A welding robot stands on a pedestal made of a floor plate, a top plate and a central column 250 mm square. This part stiffens it against overturning; one stands at the middle of each side.

- The plates' facing surfaces are parallel and 448 mm apart.
- Measured out from the pedestal's middle, the part's centre line meets the floor plate at 309 mm and the top plate at 163 mm.
- It must land wholly on both plates, whose edges are 350 and 195 mm out, and stay at least 5 mm off the column, whose face is 125 mm out.
- Overturning moment: 1.0 kN m with the arm held out level, 7.6 kN m for an instant if the arm hits an end stop. Assume that two opposite parts carry it alone.
- Both plates and the column are weldable mild steel. Indoor use.
- 1,200 a year.

The part runs 146 mm outward over 448 mm of height, so it leans 18°. A square tube sawn at 18° at both ends lies flat on both plates and needs no other work before it is welded. The two cuts are parallel, and the centre line is 471 mm long.

The tube is S235, 55 mm square with a 3 mm wall. Cut at a slant, its end is 58 mm long. At the top plate it covers 134 to 192 mm from the middle: 9 mm off the column, which leaves room for the weld, and 3 mm inside the plate's edge. A 65 mm tube would overhang that edge.

In the worst case two braces, 326 mm apart at the top, share 7.6 kN m. That is 23 kN upright and 24.5 kN along the tube. Over 600 mm² of steel it makes 41 MPa, far below the yield point of 235 MPa.

The model, in CadQuery:

```python
"""Brace."""

import math
import cadquery as cq

PEDESTAL_H = 490


def polar(r, angle):
    return r * math.cos(math.radians(angle)), r * math.sin(math.radians(angle))


PEDESTAL_T = 20
BRACE_W = 55
BRACE_WALL = 3
BRACE_LEAN = 18
TOP_T = 22  # the robot's seat is faced once the pedestal is welded, from a plate thicker by the stock
COLUMN_H = PEDESTAL_H - PEDESTAL_T - TOP_T


def box_tube(wide, wall, length, start=0, end=0):
    """A square tube along z, whose ends slope across x by these angles."""
    base = cq.Workplane("XY").workplane(offset=-wide)
    inner = wide - 2 * wall
    bore = base.rect(inner, inner).extrude(length + 2 * wide).edges("|Z").fillet(wall)
    tube = base.rect(wide, wide).extrude(length + 2 * wide).edges("|Z").fillet(2 * wall).cut(bore)

    start_rise = wide * math.tan(math.radians(start))
    end_rise = wide * math.tan(math.radians(end))
    span = (
        cq.Workplane("XZ")
        .polyline([
            (-wide, -start_rise),
            (wide, start_rise),
            (wide, length + end_rise),
            (-wide, length - end_rise),
        ])
        .close()
        .extrude(wide, both=True)
    )
    return tube.intersect(span)


def make_brace():
    return box_tube(BRACE_W, BRACE_WALL, COLUMN_H / polar(1, BRACE_LEAN)[0], -BRACE_LEAN, -BRACE_LEAN)


result = make_brace()
```
